Two of these blocks hang a can gripper under a robot's turning flange, one on each side of the axis; 120 are needed a year. Take as datum the turning axis and the underside of the flange's ears. Each block meets two ears, 10 mm thick, with M8 screws at 28 mm either side of centre and 80 mm out, and an 8 mm locating dowel on centre at 59 mm. The flange's round seat above is 133 mm across.

Two 30 mm guide bars pass through, 67 mm either side and 16 mm below the datum. The flange's square body ends 50 mm from the axis, the gripper's brackets bolt on at 94 mm, and the wrist passes 34 mm above. A 12 mm stud for a tie bar enters the outer face on centre, at datum height. A conduit's swivel takes two M6 screws in one end face, 60 and 76 mm out and 21 mm above the datum, and an earth lead takes one in the underside. The flange's M8 grease port, 14 mm beside the centre and 26 mm below the datum, must stay within reach from outside. A 12 mm key between wrist and block, on centre, sets the turning axis to zero. Each block carries 60 kg, and the pair takes 612 Nm of turning torque.

The block rides at the end of a long arm, so weight decides the material. A 200 x 43 x 68 mm blank weighs 1.6 kg in 6061 aluminium and 4.6 kg in steel. With holes in five faces it is a milling job.

It fills the space from 51 to 94 mm from the axis and reaches 32 mm above the datum, 2 mm clear of the wrist. A pocket in the flange's outline, with 1 mm of play, lets the ears drop onto their seat. The dowel is pressed into a 7.98 mm hole and does the locating.

Torque passes by friction: 612 / 0.085 = 7.2 kN over four M8 screws, or 1.8 kN each. The threads are 20 mm deep, as aluminium needs.

The bars slide into 30.1 mm bores, and an M8 screw from above locks each one. The wall under these bores is 5 mm. The outer face has the M12 thread and four M6 threads for the brackets. A 14 mm hole runs through beside the centre, and a 12 mm slot crosses the top.

The part in OpenSCAD (millimetres):

```openscad
// Hub block. The near one of the two that hold the gripper's bars.
//
// Z is the turning axis, and the block lies toward -Y of it. z = 0 is the wrist's pivot, 151 above the underside of the flange's ears.

$fn = 96;
eps = 0.01;

ZERO_KEY_W = 12;
PITCH = [[3, 0.5], [4, 0.7], [5, 0.8], [6, 1], [8, 1.25], [10, 1.5], [12, 1.75], [16, 2], [20, 2.5]];

// A two-stage cycloidal reducer: the output face is z = 0, the motor lies toward -z.
REDUCER_OUTSIDE = 133;
REDUCER_NECK = 23;
REDUCER_FLANGE = 17;
REDUCER_BACK = -REDUCER_NECK - REDUCER_FLANGE;

WRIST_BASE_TOP = -83;
WRIST_BASE_T = 20;
WRIST_BASE_RECESS = 2;
TOOL_OUTPUT_Z = WRIST_BASE_TOP - WRIST_BASE_T + WRIST_BASE_RECESS;
SLIP = 0.02;
SWIVEL_Z = -130;
BAR_D = 30;
BAR_X = 67;
BAR_Z = -167;
TIE_RISE = 16;
HUB_W = 200;
HUB_LENGTH = 188;
HUB_TOP = -119;
HUB_BOTTOM = -187;
HUB_SLOT = 102;
FLANGE_T = 10;
EAR_GAP = 26;
EAR_W = 25;
EAR_REACH = 89;
EAR_CORNER = 8;
EAR_FILLET = 7;
FLANGE_PLAY = 1;
FLANGE_SCREWS = near_corners_of(56, 160);
FLANGE_TAP = 20;
FLANGE_DOWEL = [0, -59];
FLANGE_DOWEL_D = 8;
HUB_SEAT = TOOL_OUTPUT_Z + REDUCER_BACK;
HUB_STUD_TAP = 18;
FLANGE_Z = HUB_SEAT - FLANGE_T;
BAR_SCREWS = near_corners_of(2 * BAR_X, 146);
SWIVEL_SCREWS = [[-60, SWIVEL_Z], [-76, SWIVEL_Z]];  // in the end face at -X
HUB_EARTH = [-8, -72];  // in the underside
// the hole leads to the flange's grease port: in behind one block, out behind the other
HUB_PORT_X = 14;
HUB_PORT_Z = -177;
HUB_PORT_WAY = 14;
ZERO_SLOT_DEPTH = 3;
BUSH_SCREWS = [for (angle = [45, 135]) 60 / 2 * [cos(angle), sin(angle)]];
HUB_BRACKET_SCREWS = [for (side = [-1, 1], p = BUSH_SCREWS) [side * BAR_X + p.x, BAR_Z + p.y]];
HUB_TAP = 12;
BAR_FIT = 0.1;

inner = HUB_SLOT / 2;
outer = HUB_LENGTH / 2;

// The two corners toward -Y of a rectangle about the axis.
function near_corners_of(width, depth) = [for (i = [-1, 1]) [i * width / 2, -depth / 2]];

function drill_depth(size, depth) = depth + 3 * lookup(size, PITCH);

// Upright planes: levels run toward -Y in the first, toward +X in the second.
module on_xz() { rotate([90, 0, 0]) children(); }
module on_yz() { rotate([90, 0, 90]) children(); }

// Cylinders from one level to another, opening the face at start.
module holes(places, d, start, end) {
    mouth = start - sign(end - start) * eps;
    for (p = places)
        translate([p.x, p.y, min(mouth, end)])
            cylinder(d = d, h = abs(end - mouth));
}

module blind_threads(places, size, start, end) {
    holes(places, size, start, end);
    holes(places, size - lookup(size, PITCH), start,
          start + sign(end - start) * drill_depth(size, abs(end - start)));
}

// The reducer's seat and the four ears.
module flange_outline() {
    offset(r = -EAR_FILLET) offset(delta = EAR_FILLET) {
        circle(d = REDUCER_OUTSIDE, $fn = 192);
        for (side = [-1, 1])
            translate([side * (EAR_GAP + EAR_W) / 2, 0])
                offset(r = EAR_CORNER)
                    square([EAR_W - 2 * EAR_CORNER, 2 * (EAR_REACH - EAR_CORNER)], center = true);
    }
}

module flange_room() {
    offset(delta = FLANGE_PLAY) flange_outline();
}

difference() {
    translate([-HUB_W / 2, -outer, HUB_BOTTOM])
        cube([HUB_W, outer - inner, HUB_TOP - HUB_BOTTOM]);

    translate([0, 0, FLANGE_Z])
        linear_extrude(HUB_TOP - FLANGE_Z + eps) flange_room();
    translate([-ZERO_KEY_W / 2, -outer - eps, HUB_TOP - ZERO_SLOT_DEPTH])
        cube([ZERO_KEY_W, HUB_LENGTH + 2 * eps, ZERO_SLOT_DEPTH + eps]);

    blind_threads(FLANGE_SCREWS, 8, FLANGE_Z, FLANGE_Z - FLANGE_TAP);
    holes([FLANGE_DOWEL], FLANGE_DOWEL_D - SLIP, FLANGE_Z, FLANGE_Z - HUB_TAP);
    on_xz() holes([[-BAR_X, BAR_Z], [BAR_X, BAR_Z]], BAR_D + BAR_FIT, inner, outer + eps);
    holes(BAR_SCREWS, 8, BAR_Z, HUB_TOP + eps);
    on_xz() {
        holes([[HUB_PORT_X, HUB_PORT_Z]], HUB_PORT_WAY, inner, outer + eps);
        blind_threads([[0, BAR_Z + TIE_RISE]], 12, outer, outer - HUB_STUD_TAP);
        blind_threads(HUB_BRACKET_SCREWS, 6, outer, outer - HUB_TAP);
    }
    blind_threads([HUB_EARTH], 6, HUB_BOTTOM, HUB_BOTTOM + HUB_TAP);
    on_yz() blind_threads(SWIVEL_SCREWS, 6, -HUB_W / 2, HUB_TAP - HUB_W / 2);
}
```
